- Side wall of an air-floated carriage: joins table to keeper, carries a side film and passes air down. 200 a year.
- Datum: bottom inner edge at mid-length. The aluminium carriage is 185 long.
- Guide wing beside it: z 0 to 30. Six orifice inserts, 4 mm H7 seats, 30 mm pitch, z 15.
- Table edge from z 30 to 52: M4 threads at 20 mm pitch, x ±80, z 36.5 and 46.5; 4 mm pins at x ±50, z 36.5, standing out 4 mm; air at x −70, z 39.
- Keeper below: nine M4 screws, same pitch, 8.5 mm outward; air at x −70, 6.5 mm outward, sealed by the keeper's own ring.
- Air at 5 bar. At most, the side film pushes out with 2.7 kN, and the keeper pulls down with 2.0 kN, 12.5 mm inward.
- Outside: cover, socket holder, cable saddle and carrier bracket, on small screws.

Both loads bend the plate the same way. At the lower screw row they make at most 2.0 × 21 + 2.7 × 21.5 = 100 N m. With every hole taken out of the 17 mm section that is about 22 MPa, so stiffness decides the thickness. Aluminium 6061-T6 expands with the table. The plate is milled from flat bar; the bearing face and keeper seat are ground and lapped.

- Height 51.5 mm keeps the top just below the table's.
- A 4.2 mm gallery, 172 mm long, is gun-drilled from the rear behind the inserts. It crosses a riser drilled up from the keeper seat.
- A 1.15 mm deep seat squeezes a 1.5 mm O-ring by 23% at the table.
- The pin slots are 7 mm long but only 4.02 mm high: they fix the height and leave the length free.
- Two rows of nine M4 screws, with sunk heads, clamp it to the table.

CAD program (build123d, mm):

```python
"""Near side plate."""

import itertools
from typing import NamedTuple
from build123d import *

DOWN = (0, 0, -1)
REAR = (1, 0, 0)
NEAR = (0, -1, 0)
FAR = (0, 1, 0)
HANGING = (Align.CENTER, Align.CENTER, Align.MAX)


class Thread(NamedTuple):
    """An ISO thread with its ISO 4762 head and the holes that take it."""
    d: float
    pitch: float
    clearance: float
    counterbore: float
    head: float
    key: float


M2, M2_5, M3 = Thread(2, 0.4, 2.4, 4.2, 3.8, 1.5), Thread(2.5, 0.45, 2.9, 5.2, 4.5, 2), Thread(3, 0.5, 3.4, 6, 5.5, 2.5)
M4, M5 = Thread(4, 0.7, 4.5, 8, 7, 3), Thread(5, 0.8, 5.5, 10, 8.5, 4)
GUIDE_H = 47
WING_T = 30
WING_Z = GUIDE_H - WING_T
FILM = 0.011
CARRIAGE_L = 185
TABLE_Z = GUIDE_H + FILM
SIDE_T, SIDE_H, SIDE_Z = 17, 51.5, WING_Z - FILM
SIDE_COLUMNS, SIDE_PITCH, SIDE_ROWS = 9, 20, (6.5, 16.5)  # rows above the table's underside
SIDE_PIN_OUT = 4
SIDE_PIN_X = (-50, 50)
PIN_SLOT_L = 7
PIN_SLOT_W = 4.02
CARRIER_HOLES = {-1: [(-12.5, 11), (12, 9.5), (48.5, 9.5), (82.5, 24.5)], 1: [(10, 5.5), (50, 5.5)]}
ORIFICES = 6
ORIFICE_PITCH = 30
SEAT_D = 4
SEAT_DEPTH = 4.5
GALLERY_D = 4.2
GALLERY_L = 172
GALLERY_DEPTH = 6.5
RISER_X = 70
PORT_DEPTH = 8
TABLE_GALLERY_Z = 9
RING_BORE, RING_CORD, RING_SEAT = 5, 1.5, 1.15
GRIP_X = -76
GRIP_Z = 20.5
COVER_X = (-102.5, -41)
COVER_SCREW_X, COVER_SCREW_Z = (-87.5, -47.5), (28, 32)
FAR_COVER_SCREWS = [(-87.5, 28), (-70, 3)]
HOLDER_T = 7
HOLDER_SCREW_Z = (-14.5, -8.3)
SOCKET_Z = {-1: 21.5, 1: 17.5}
HOLDER_X = COVER_X[1] - HOLDER_T / 2


class Holes(NamedTuple):
    """Like holes in one face; the mouth is widened if they are sunk, tapped or reamed."""
    name: str
    face: tuple
    mouths: list
    d: float
    depth: float
    kind: str = "plain"
    mouth_d: float = 0
    mouth_depth: float = 0
    through: bool = False


class Pocket(NamedTuple):
    """A box that is milled out from one face, between two corners."""
    name: str
    face: tuple
    corner: tuple
    opposite: tuple
    radius: float


def row(count, pitch, middle=0):
    return [middle + (i - (count - 1) / 2) * pitch for i in range(count)]


def grid(*axes):
    return list(itertools.product(*[a if isinstance(a, (list, tuple)) else [a] for a in axes]))


def tapped(name, face, mouths, thread, length, depth=None):
    return Holes(name, face, mouths, round(thread.d - thread.pitch, 2), depth or length + 3 * thread.pitch, "tapped", thread.d, length)


def sunk(name, face, mouths, thread, thickness, sink):
    return Holes(name, face, mouths, thread.clearance, thickness, "sunk", thread.counterbore, sink, True)


def insert_seats(face, y, depth):
    return Holes("insert seats", face, grid(row(ORIFICES, ORIFICE_PITCH), y, 0), SEAT_D - 0.1, depth, "reamed", SEAT_D, SEAT_DEPTH)


def gallery(y, z):
    return tapped("gallery", REAR, grid(CARRIAGE_L / 2, y, z), M5, PORT_DEPTH, GALLERY_L)


def ring_port(face, mouth):
    return Holes("O-ring port", face, [mouth], GALLERY_D, GALLERY_DEPTH, "sunk", RING_BORE + 2 * RING_CORD, RING_SEAT)


def named(*features):
    return {feature.name: feature for feature in features}


SIDE_X = row(SIDE_COLUMNS, SIDE_PITCH)
TABLE_RISE = TABLE_Z - SIDE_Z
PIN_SLOT_Z = row(2, PIN_SLOT_W, TABLE_RISE + SIDE_ROWS[0])
PIN_SLOTS = {side: [Pocket("pin slot", (0, -side, 0), (x - PIN_SLOT_L / 2, 0, PIN_SLOT_Z[0]),
                           (x + PIN_SLOT_L / 2, side * (SIDE_PIN_OUT + 0.5), PIN_SLOT_Z[1]), PIN_SLOT_W / 2) for x in SIDE_PIN_X] for side in (-1, 1)}
SIDE_HOLES = {side: named(
    insert_seats((0, -side, 0), 0, GALLERY_DEPTH)._replace(mouths=grid(row(ORIFICES, ORIFICE_PITCH), 0, WING_T / 2)),
    gallery(side * GALLERY_DEPTH, WING_T / 2),
    Holes("riser", DOWN, [(side * RISER_X, side * GALLERY_DEPTH, 0)], GALLERY_D, WING_T + TABLE_GALLERY_Z + 3),
    ring_port((0, -side, 0), (side * RISER_X, 0, TABLE_RISE + TABLE_GALLERY_Z)),
    sunk("table", (0, side, 0), grid(SIDE_X, side * SIDE_T, [TABLE_RISE + z for z in rows]), M4, SIDE_T, sink),
    tapped("keeper", DOWN, grid(SIDE_X, side * SIDE_T / 2, 0), M4, 9.5),
    tapped("cover", (0, side, 0), [(x, side * SIDE_T, z) for x, z in cover], M2_5, 6),
    tapped("holder", (0, side, 0), grid(HOLDER_X, side * SIDE_T, [SOCKET_Z[side] + z for z in HOLDER_SCREW_Z]), M2_5, 6),
    tapped("cable carrier", (0, side, 0), [(x, side * SIDE_T, z) for x, z in CARRIER_HOLES[side]], M3, 5))
    for side, rows, sink, cover in [(-1, SIDE_ROWS, 4.3, list(zip(COVER_SCREW_X, COVER_SCREW_Z))), (1, SIDE_ROWS[:1], 8.3, FAR_COVER_SCREWS)]}
SIDE_HOLES[-1] |= named(tapped("saddle", NEAR, [(GRIP_X, -SIDE_T, GRIP_Z)], M2, 5.5))


def drill(*patterns):
    """Cuts hole patterns in the part that is being built."""
    for holes in patterns:
        with Locations(*[Plane(mouth, z_dir=holes.face) for mouth in holes.mouths]):
            Cylinder(holes.d / 2, holes.depth, align=HANGING, mode=Mode.SUBTRACT)
            if holes.mouth_d:
                Cylinder(holes.mouth_d / 2, holes.mouth_depth, align=HANGING, mode=Mode.SUBTRACT)


def hollow(*pockets):
    """Cuts pockets in the part that is being built."""
    for pocket in pockets:
        plane = Plane((Vector(pocket.corner) + Vector(pocket.opposite)) / 2, x_dir=FAR if pocket.face[0] else REAR, z_dir=pocket.face)
        length, width, depth = (2 * abs(v) for v in plane.to_local_coords(Vector(pocket.corner)))
        with BuildSketch(plane) as outline:
            if min(length, width) > 2 * pocket.radius + 0.01:
                RectangleRounded(length, width, pocket.radius)
            else:
                SlotOverall(max(length, width), min(length, width), rotation=90 * (width > length))
        extrude(outline.sketch, depth / 2, both=True, mode=Mode.SUBTRACT)


with BuildPart() as plate:
    Box(CARRIAGE_L, SIDE_T, SIDE_H, align=(Align.CENTER, Align.MAX, Align.MIN))
    hollow(*PIN_SLOTS[-1])
    drill(*SIDE_HOLES[-1].values())

result = plate.part
```
